Four uprights carry a robot's goods cabin above its equipment deck.

- Deck top to cabin floor underside: 260 mm. Both plates are 4 mm thick, with M6 × 16 screws on each upright's axis.
- The front two also set the cabin square. There both plates hold spring pins 2.5 × 12 mm, at (5, 5) and (−5, −5) mm from the axis, with sides parallel to the robot's.
- The front two hold the outer shell as well: a flat-ended boss meets the front face 162.5 mm above the deck, and an M4 screw comes through from behind. The shell hangs from above, so the boss may sit 1.5 mm high or low.
- Load: 270 N down on each, and a 150 N push rearward on the cabin, shared by all four.
- One part for all four places; 4,000 a year.

A flat boss has to seat on the front face and pins have to fit in the ends, so I use square bar, 16 mm, sawn to 260 mm. Mild steel S235 is cheap and three times as stiff as aluminium in the same section. It is zinc plated.

With its ends held, each pillar takes a quarter of the push: 37.5 N × 130 mm = 4.9 N m. Less its holes the section modulus is about 640 mm³, so the stress is 9 MPa with the load from above.

Both ends have M6 threads 14 mm deep, for screws that reach in 12 mm. The pins go 8 mm in, and their holes are 9 mm deep.

The shell's screw passes through a milled upright slot, 4.5 mm wide with 4 mm of travel, which takes up the shell's height. The rear pair don't need slot or pins, but making all four alike keeps one part and one jig.

CAD program (FreeCAD, mm):

```python
"""Pillar."""

import math
import FreeCAD as App
import Part
from FreeCAD import Vector

PAN = 3.5  # wall of the skirt
SKIRT_Z = 33
SLOT_Z = 329
PILLAR_PIN = (2.5, 12)
PLATE_T = 6
DECK_T = 4
POST_L = 120
PILLAR_SQ = 16
PILLAR_L = 260
PLATE_Z = SKIRT_Z + PAN
PLATE_TOP = PLATE_Z + PLATE_T
DECK_Z = PLATE_TOP + POST_L
DECK_TOP = DECK_Z + DECK_T
PILLAR_PIN_AT = 5
PILLAR_SLOT = 4
SIDES = (-1, 1)
CLEAR = {3: 3.4, 4: 4.5, 5: 5.5, 6: 6.6, 10: 10.5}  # clearance holes for metric screws
PITCH = {2: 0.4, 3: 0.5, 4: 0.7, 5: 0.8, 6: 1, 10: 1.5}


def tan(degrees):
    return math.tan(math.radians(degrees))


def tap_drill_depth(d, depth):
    return depth + 3 * PITCH[d]


def tapped(d, depth):
    """A blind tapped hole, down from z = 0: the thread at its major diameter, then the tap drill and its point."""
    core, deep = (d - PITCH[d]) / 2, tap_drill_depth(d, depth)
    point = core * tan(31)
    thread = Part.makeCylinder(d / 2, depth, Vector(0, 0, -depth))
    drill = Part.makeCylinder(core, deep - depth, Vector(0, 0, -deep))
    tip = Part.makeCone(0, core, point, Vector(0, 0, -deep - point))
    return thread.multiFuse([drill, tip]).removeSplitter()


END_THREAD = 14  # depth of the tapped holes in the ends of posts, pillars and uprights
PILLAR_PIN_DEPTH = PILLAR_PIN[1] - DECK_T + 1

pillar = Part.makeBox(PILLAR_SQ, PILLAR_SQ, PILLAR_L, Vector(-PILLAR_SQ / 2, -PILLAR_SQ / 2, 0))

hole = tapped(6, END_THREAD)
pillar = pillar.cut(hole.translated(Vector(0, 0, PILLAR_L)))
pillar = pillar.cut(hole.rotated(Vector(0, 0, 0), Vector(1, 0, 0), 180))

for side in SIDES:  # spring pins set the front pair square
    for z in (0, PILLAR_L):
        base = Vector(side * PILLAR_PIN_AT, side * PILLAR_PIN_AT, z - PILLAR_PIN_DEPTH)
        pillar = pillar.cut(Part.makeCylinder(PILLAR_PIN[0] / 2, 2 * PILLAR_PIN_DEPTH, base))

# the front pair holds the front shell, at whatever height it hangs
r = CLEAR[4] / 2
y = -PILLAR_SQ
low = SLOT_Z - DECK_TOP - PILLAR_SLOT / 2
high = SLOT_Z - DECK_TOP + PILLAR_SLOT / 2
slot = Part.Wire([
    Part.LineSegment(Vector(r, y, low), Vector(r, y, high)).toShape(),
    Part.Arc(Vector(r, y, high), Vector(0, y, high + r), Vector(-r, y, high)).toShape(),
    Part.LineSegment(Vector(-r, y, high), Vector(-r, y, low)).toShape(),
    Part.Arc(Vector(-r, y, low), Vector(0, y, low - r), Vector(r, y, low)).toShape(),
])
pillar = pillar.cut(Part.Face(slot).extrude(Vector(0, 2 * PILLAR_SQ, 0)))

result = pillar
Part.show(result)
```
